The battery cabinet is a long channel, folded from 2 mm sheet of aluminium 5052, open in front and at both ends. We need the wall that shuts an end.

From the outside of the channel's back: the channel is 197 mm deep. Inside it is 274 mm high, and its two rear corners have a 2 mm inside radius. A lid laps over the front, with its skirt 1 mm outside the end wall. It is held by M4 screws that enter the wall from outside, 184 mm from the back and 90 mm above and below mid-height. They are undone at each battery service, and no water may follow them in.

The cabinet is coated after it is joined. 120 walls a year.

The wall is welded in, so it should be of the channel's own alloy and thickness: 2 mm 5052-H32, cut flat by laser. Folded flanges would only add work, since the weld runs round three edges anyway.

It is 273.8 mm high and begins 2.1 mm from the outside of the back. That leaves 0.1 mm at each welded edge: it drops in by hand, yet the gap is small enough to weld in thin sheet. The two rear corners are rounded to 2 mm to follow the channel's bends. The front edge ends flush at 197 mm, where the lid closes.

Threads cut in 2 mm aluminium would soon strip. Two 6 mm holes therefore take closed-end M4 rivet nuts, set after coating. Their closed ends keep water out, and their 1 mm heads fill the gap under the lid's skirt, so the screws do not pull it in.

The model, in build123d:

```python
"""Cabinet end."""

from build123d import *

SIDES = (-1, 1)
BOX_T = 2
RIVET_NUT = {3: 5, 4: 6, 6: 9, 8: 11}
CABINET_H = 278
CABINET_DEPTH = 197
LID_SCREW_Z = 90
LID_SCREW_IN = 13


def outline(corners, holes=(), plane=Plane.XY):
    """A sketch through corners (x, y) or (x, y, radius), less round holes (x, y, d)."""
    if sum(a[0] * b[1] - b[0] * a[1] for a, b in zip(corners, [*corners[1:], corners[0]])) < 0:
        corners = corners[::-1]
    with BuildSketch(plane) as sketch:
        Polygon(*[c[:2] for c in corners], align=None)
        for x, y, r in (c for c in corners if len(c) == 3):
            fillet(sketch.vertices().sort_by_distance((x, y, 0))[0], r)
        for x, y, d in holes:
            with Locations((x, y)):
                Circle(d / 2, mode=Mode.SUBTRACT)
    return sketch.sketch


holes = [(CABINET_DEPTH - LID_SCREW_IN, s * LID_SCREW_Z, RIVET_NUT[4]) for s in SIDES]

h = CABINET_H / 2 - BOX_T - 0.1
with BuildPart() as wall:
    extrude(outline([(BOX_T + 0.1, -h, BOX_T), (CABINET_DEPTH, -h), (CABINET_DEPTH, h), (BOX_T + 0.1, h, BOX_T)], holes), BOX_T)

result = wall.part
```
